An underwater crawler needs an arm on each side of its frame to carry a horizontal fender wheel that rolls along tunnel walls. Measured outward from the frame wall's face, the wheel's vertical axle is at 395 mm. The axle seats against the arm's underside, 540 mm above the floor, and its M20 screw clamps through a 50 mm diameter steel spacer that passes vertically through the arm. The wheel's rim runs at 475 mm. A sill along the wall meets the arm's rear face, and a flat gusset lies on both at 620 mm. The rim may take a 10 kN knock in any horizontal direction. The arm lives in fresh water, and four are needed a year.

The worst knock runs along the tunnel: 10 kN on a 395 mm lever is 3.95 kN·m at the wall. It also twists the arm, because the rim runs 105 mm below its middle. A closed section suits both, so I take S355 square tube, 80 × 80 × 5, which fills the height between axle seat and gusset. Its section modulus of 32,900 mm³ gives 120 MPa in bending, and the twist adds 1.05 kN·m/(2 × 75² × 5 mm³) = 19 MPa of shear. That is well under 355 even without the gusset.

The tube is sawn square to 440 mm, which leaves 45 mm beyond the axle. One 50.4 mm hole goes through top and bottom for the spacer. At the spacer's own 50 mm it would leave no play to slide it in. The spacer is welded in, so the axle's screw clamps solid steel and can't crush the tube.

The part in CadQuery (millimetres):

```python
"""Outrigger. z runs outward from the frame wall's face and y points up; the origin is in the tube's middle, 580 mm above the floor."""

import cadquery as cq

WALL_X, WALL_T = 260, 8
WALL_OUT = WALL_X + WALL_T
TUBE, TUBE_WALL = 80, 5  # the square tube's side and wall
FENDER_X = 663
OUTRIGGER_END = FENDER_X + 45
CRUSH_D, CRUSH_PLAY = 50, 0.4  # the spacer's diameter, and its play in the hole

OUTRIGGER_L = OUTRIGGER_END - WALL_OUT
OUTRIGGER_BOLTS = [FENDER_X - WALL_OUT]
size = TUBE
wall = TUBE_WALL
length = OUTRIGGER_L
bolts_at = OUTRIGGER_BOLTS

inside = (
    cq.Workplane("XY")
    .rect(size - 2 * wall, size - 2 * wall)
    .extrude(length)
    .edges("|Z")
    .fillet(wall)
)
bores = (
    cq.Workplane("XZ", origin=(0, size / 2, 0))
    .pushPoints([(0, z) for z in bolts_at])
    .circle((CRUSH_D + CRUSH_PLAY) / 2)
    .extrude(size)
)
tube = (
    cq.Workplane("XY")
    .rect(size, size)
    .extrude(length)
    .edges("|Z")
    .fillet(2 * wall)
    .cut(inside)
    .cut(bores)
)

result = tube
```
